At a robot's elbow, one part ties the inner link, the bearing's inner ring and the reducer's output together. Heights are from the ring's lower face.

- Ring: bore 35, height 15, eight M4 threads on a 45 circle from 0°.
- Link, below: a round recess of 56, its floor at -11. Eight M4 screws come up through it on a 45 circle, from 22.5°. A 4 mm dowel, 14 from the axis, must keep the joint's zero when the link comes off.
- Reducer cup, above: seat at +25.05 on a coated friction shim, bore 16, eight M3 screws from above on a 24 circle.
- A 35 mm lip seal enters from above and runs at +21; grease lies over it.
- Torque 56 N m, tilt 40 N m, side blow 7 kN, 100 rpm.
- 100 a year.

Everything here shares one axis, so the hub is turned from both ends and then drilled. I choose 7075-T6 because its M3 and M4 threads carry the whole joint.

An 11 mm flange fills the link's recess. Its 45 mm circle holds eight sunk screws into the ring and, between them, eight threads for the link. The link can then come off while the bearing stays put. Tilt adds only 4 x 40 / (8 x 0.045) = 444 N to a screw. The blow passes through the bearing's bore: 7,000 / (35 x 15) = 13 MPa.

The 35 mm body continues past the ring as the seal's track, hard-anodised against wear. Its top tapers by 1 mm in radius over 3 mm, so that the lip slides on without damage. A short 16 mm spigot centres the cup.

A well 18 mm wide and 26 mm deep lightens it and ends 10 mm below the cup's seat. The M3 threads stand outside it.

The part in FreeCAD (millimetres):

```python
"""Elbow hub. z = 0 is the seat of the reducer's circular spline; the ring's lower face lies at z = -46.5."""

import math

import FreeCAD as App
import Part
from FreeCAD import Vector

PITCH = {3: 0.5, 4: 0.7, 5: 0.8, 6: 1, 8: 1.25, 12: 1.5}
CORE = {3: 2.5, 4: 3.3, 5: 4.2, 6: 5, 8: 6.8, 12: 10.5}
CLEAR = {3: 3.4, 4: 4.5, 5: 5.5, 6: 6.6, 8: 9}
SINK = {3: (6.5, 3.5), 4: (8, 4.5), 5: (10, 5.5), 6: (11, 7)}
FIT, LEAD_IN = 0.02, 0.5  # play of a pilot, taken off the spigot; chamfer of seats and spigots
PRESS = {3: 0.01, 4: 0.02, 5: 0.02, 6: 0.02, 10: 0.02}  # a pressed pin's hole is reamed this much under; the pin, m6, is up to 0.015 over
JOINT_DOWEL = 4
JOINT_DOWEL_DEPTH = 7


def circle_of(diameter, count, start=0):
    turns = [math.radians(start + 360 * k / count) for k in range(count)]
    return [(diameter / 2 * math.cos(t), diameter / 2 * math.sin(t)) for t in turns]


CUP_DEPTH = 21.3
CUP_BORE = 16
CUP_SCREWS = circle_of(24, 8)
SHIM_T = 0.15  # diamond-coated, under the cup: eight M3 then hold 220 N m by friction, where bare faces hold 60
PLATE_SEAT = 14.5
ROLLER_B = 15
ELBOW_BEARING = dict(bore=35, inner=circle_of(45, 8), screw=4)
ELBOW_HUB = dict(flange=56, screws=circle_of(45, 8, 22.5), dowel=(14, 0), well=(18, 26), nose=(1, 3))
HUB_T, HUB_SUNK, HUB_SPIGOT = 11, 10, 3.5
LINK_Z = 282
LINK_T = 24
ELBOW_BEARING_Z = LINK_Z + LINK_T - HUB_SUNK + HUB_T
COVER_Z = 352
CHASSIS_T = 16
DECK_Z = COVER_Z + CHASSIS_T
ELBOW_SEAT_Z = DECK_Z - PLATE_SEAT  # height in the robot of the circular spline's seat, which is z = 0 here


def section(*points):
    """Half the section of a round piece, as (diameter, z)."""
    corners = [Vector(d / 2, 0, z) for d, z in points]
    return Part.Face(Part.makePolygon(corners + corners[:1]))


def on_top(places, z, tools):
    return [tool.translated(Vector(x, y, z)) for x, y in places for tool in tools]


def from_below(places, z, tools):
    flipped = [tool.rotated(Vector(0, 0, 0), Vector(1, 0, 0), 180) for tool in tools]
    return [tool.translated(Vector(x, y, z)) for x, y in places for tool in flipped]


def drilled(diameter, depth):
    return [Part.makeCylinder(diameter / 2, depth, Vector(0, 0, 0), Vector(0, 0, -1))]


def tapped(size, depth):
    """A blind thread, with room for the tap's lead under it."""
    return drilled(size, depth) + drilled(CORE[size], depth + 2 * PITCH[size])


def press_hole(pin, depth):
    return drilled(pin - PRESS[pin], depth)


def counterbored(size, through):
    return drilled(CLEAR[size], through) + drilled(*SINK[size])


ELBOW_RING = ELBOW_BEARING_Z + ROLLER_B - ELBOW_SEAT_Z
HUB_FACE = -CUP_DEPTH - SHIM_T


def hub_section(hub, bearing, ring):
    """A flange for the link, a body for the bearing's bore and a spigot for the flexspline."""
    seat, flange, body, spigot, c = ring - ROLLER_B, hub["flange"] - FIT, bearing["bore"] - FIT, CUP_BORE - FIT, LEAD_IN
    nose_in, nose_l = hub["nose"]
    return [(0, seat - HUB_T), (flange - 2 * c, seat - HUB_T), (flange, seat - HUB_T + c), (flange, seat), (body, seat),
            (body, HUB_FACE - nose_l), (body - 2 * nose_in, HUB_FACE), (spigot, HUB_FACE), (spigot, HUB_FACE + HUB_SPIGOT - c),
            (spigot - 2 * c, HUB_FACE + HUB_SPIGOT), (0, HUB_FACE + HUB_SPIGOT)]


hub = ELBOW_HUB
bearing = ELBOW_BEARING
ring = ELBOW_RING

face = ring - ROLLER_B - HUB_T
part = section(*hub_section(hub, bearing, ring)).revolve(Vector(0, 0, 0), Vector(0, 0, 1), 360)
holes = on_top(CUP_SCREWS, HUB_FACE, tapped(3, 9))
holes += from_below(bearing["inner"], face, counterbored(bearing["screw"], HUB_T))
holes += from_below(hub["screws"], face, drilled(bearing["screw"], HUB_T))
holes += from_below([hub["dowel"]], face, press_hole(JOINT_DOWEL, JOINT_DOWEL_DEPTH))
holes += from_below([(0, 0)], face, drilled(*hub["well"]))
for hole in holes:
    part = part.cut(hole)

result = part.removeSplitter()
Part.show(result)
```
